A robot's wrist is driven from the elbow through three nested shafts. This is the middle one. Positions are along the forearm from the elbow axis.
- Rear: a gear hub with a module 1 internal spline for a 31 mm shaft, from 185 to 220 mm. A bearing stands just behind, at 183.
- Front: a bevel pinion with the same spline, from 1,065 to 1,100 mm, and a stop at 1,106.
- Around it: a tube of 36.6 mm bore. Inside it: a shaft of 17 mm. Both turn at other speeds.
- Torque: 27 N m steady, 80 N m peak. Speed: up to 1,500 rpm.
- The front end enters its hub out of sight at assembly.
- Grease must pass along the inside.
- 3,000 a year.

Room inside and outside fixes this shaft as a thin tube. I saw it from heat-treated drawn 42CrMo4 tube, 31.75 mm outside and 20.75 mm inside, and grind the outside to 31 mm. That leaves 2.8 mm to the outer tube and 1.9 mm round the inner shaft, where grease can pass.

It is 912 mm long. Between its splines the full 31 mm tube can't enter either hub's teeth, which traps it with about 1 mm of play and both splines engaged. Each end has about 20 mm of hobbed spline with 29 teeth, but only about 11 mm of it stands at full height, between the rounds at the nose and at the run-out; 80 N m presses that with about 9 MPa if all teeth share it. Beside it the tube is relieved by 4.6 mm on the diameter, so the hob can run out. That is the weakest section, and 80 N m gives 36 MPa of shear there. A plain 2 mm nose finds the hidden hub before the teeth meet.

The splines are cut after heat treatment and never quenched, so they stay straight. On pinned ends the tube would whirl at about 5,400 rpm, far above 1,500.

The model, in CadQuery:

```python
"""J5 shaft."""

import math
import cadquery as cq


def polar(r, angle):
    return r * math.cos(math.radians(angle)), r * math.sin(math.radians(angle))


SPLINE_PLAY = 0.03
PILOT_NOSE = 2  # a plain nose at each end finds its hub, and the teeth rise from it on a round
RUN_OUT, RELIEF, RELIEF_ROUND = 11.5, 4.6, 4  # room for the hob beside a spline: its width, what it takes off the diameter, its corners


def half_tooth(module, teeth, r, backlash):
    """Half the angle that a 20 degree involute tooth spans at radius r."""
    pitch, pressure = module * teeth / 2, math.radians(20)
    roll = math.acos(min(1, pitch * math.cos(pressure) / r))
    return math.degrees((math.pi * module / 2 - backlash) / (2 * pitch) + math.tan(pressure) - pressure - math.tan(roll) + roll)


def tooth_gaps(module, teeth, z0, z1, backlash):
    """What the hob takes out; a tooth stands on +x."""
    pitch = module * teeth / 2
    root, tip = pitch - 1.25 * module, pitch + 1.1 * module
    foot = max(root, pitch * math.cos(math.radians(20)))
    gaps = cq.Workplane("XY", origin=(0, 0, z0)).circle(tip + 1)
    for k in range(teeth):
        rising, falling = [
            [polar(r, k * 360 / teeth + way * half_tooth(module, teeth, r, backlash)) for r in (root, foot, (foot + tip) / 2, tip)]
            for way in (-1, 1)
        ]
        gaps = gaps.lineTo(*rising[0]) if k else gaps.moveTo(*rising[0])
        gaps = (
            gaps.lineTo(*rising[1])
            .threePointArc(rising[2], rising[3])
            .lineTo(*falling[3])
            .threePointArc(falling[2], falling[1])
            .lineTo(*falling[0])
        )
    return gaps.close().extrude(z1 - z0)


def spline(d, z0, z1):
    return tooth_gaps(1, round(d) - 2, z0, z1, SPLINE_PLAY / 2)


def relief(floor, z0, z1, r):
    """A turned groove with a floor from z0 to z1 and a round at each side."""
    return (
        cq.Workplane("XZ")
        .moveTo(floor, z0)
        .lineTo(floor, z1)
        .tangentArcPoint((floor + r, z1 + r), relative=False)
        .lineTo(d, z1 + r)
        .lineTo(d, z0 - r)
        .lineTo(floor + r, z0 - r)
        .tangentArcPoint((floor, z0), relative=False)
        .close()
        .revolve(360, (0, 0, 0), (0, 1, 0))
    )


d, bore, y0, y1, behind, ahead = 31, 20.75, 186, 1098, 32, 31.5
floor = (d - RELIEF) / 2
rear_end = y0 + behind - RUN_OUT
front_start = y1 - ahead + RUN_OUT

result = cq.Workplane("XY", origin=(0, 0, y0)).circle(d / 2).circle(bore / 2).extrude(y1 - y0)

for z0, z1 in (
    (y0, y0 + PILOT_NOSE),
    (rear_end, rear_end + RUN_OUT),
    (front_start - RUN_OUT, front_start),
    (y1 - PILOT_NOSE, y1),
):
    result = result.cut(relief(floor, z0, z1, RELIEF_ROUND))

result = result.cut(spline(d, y0, rear_end)).cut(spline(d, front_start, y1))
```
